A screw through a crossbar presses each large airlock door of a glovebox onto its O-ring, and must also draw the door back by 6 mm in three turns and stop there. Measured outward from the acetal pad on the door, with the door tight, a cap on the door leaves a recess 27 mm wide and 6.2 mm deep and then a hole of 20.2 mm up to 12 mm, a bronze nut M16 x 2 reaches from 22 to 55 mm, and the crossbar ends at 65 mm; beyond it comes a handle hub 26 mm long with a bore of 12 mm, held by a 4 mm cross pin 5 mm from its inner end. Sealing takes 1.2 kN, but a hand may pull 250 N at 95 mm, about 24 N m; 120 are needed a year.

The spindle is turned from 304 bar in one piece, 97 mm long. Its head, 26 mm across and 6 thick, has 0.2 mm of play under the cap, so it pushes and pulls while the door can still tilt onto its seat. Everything above the head is 20 mm or less, so the cap slips on from the handle's end.

The 20 mm neck ends at 16 mm. Backed off by three turns, its shoulder meets the nut at 22 and stops the travel.

A groove 13 mm across and 4 wide ends the thread and is the weakest section in thrust. A full pull gives 24 N m / (0.2 x 16 mm) = 7.5 kN, or 56 MPa on its 133 mm².

The thread runs on to 71 mm, which keeps the hub 6 mm off the crossbar. There a step down to 12 mm seats the hub, and a 4 mm cross hole takes its pin.

The part in CadQuery (millimetres):

```python
"""Spindle, with z pointing outward. The pad's face, from which the brief measures, lies at z = 15."""

import cadquery as cq

DOOR_BOSS_T = 15
CROSSBAR_Z = 40
NUT_FLANGE_T = 3
SPINDLE_D, SPINDLE_PITCH, SPINDLE_TURNS = 16, 2, 3
HUB_Z = 86
HUB_H = 26
HUB_PIN_Z = 5

SPINDLE_COLLAR = CROSSBAR_Z - NUT_FLANGE_T - SPINDLE_PITCH * SPINDLE_TURNS
RELIEFS = {8: (6, 2.5), 12: (9.4, 3), 16: (13, 4)}  # diameter and width of the groove in which a thread ends


def relief(d, z):
    """A line up from a shoulder at z, through the groove and onto the thread."""
    root, width = RELIEFS[d]
    return [(root / 2, z), (root / 2, z + width), (d / 2, z + width)]


top = HUB_Z + HUB_H
profile = [
    (0, DOOR_BOSS_T),
    (12.5, DOOR_BOSS_T),
    (13, DOOR_BOSS_T + 0.5),
    (13, DOOR_BOSS_T + 6),
    (10, DOOR_BOSS_T + 6),
    (10, SPINDLE_COLLAR),
    *relief(SPINDLE_D, SPINDLE_COLLAR),
    (SPINDLE_D / 2, HUB_Z - 1),
    (SPINDLE_D / 2 - 1, HUB_Z),
    (5.98, HUB_Z),
    (5.98, top - 0.5),
    (5.48, top),
    (0, top),
]
spindle = cq.Workplane("XZ").polyline(profile).close().revolve(360, (0, 0, 0), (0, 1, 0))

pin_hole = cq.Workplane("XZ", origin=(0, 0, HUB_Z + HUB_PIN_Z)).circle(4 / 2).extrude(10, both=True)
spindle = spindle.cut(pin_hole)

result = spindle
```
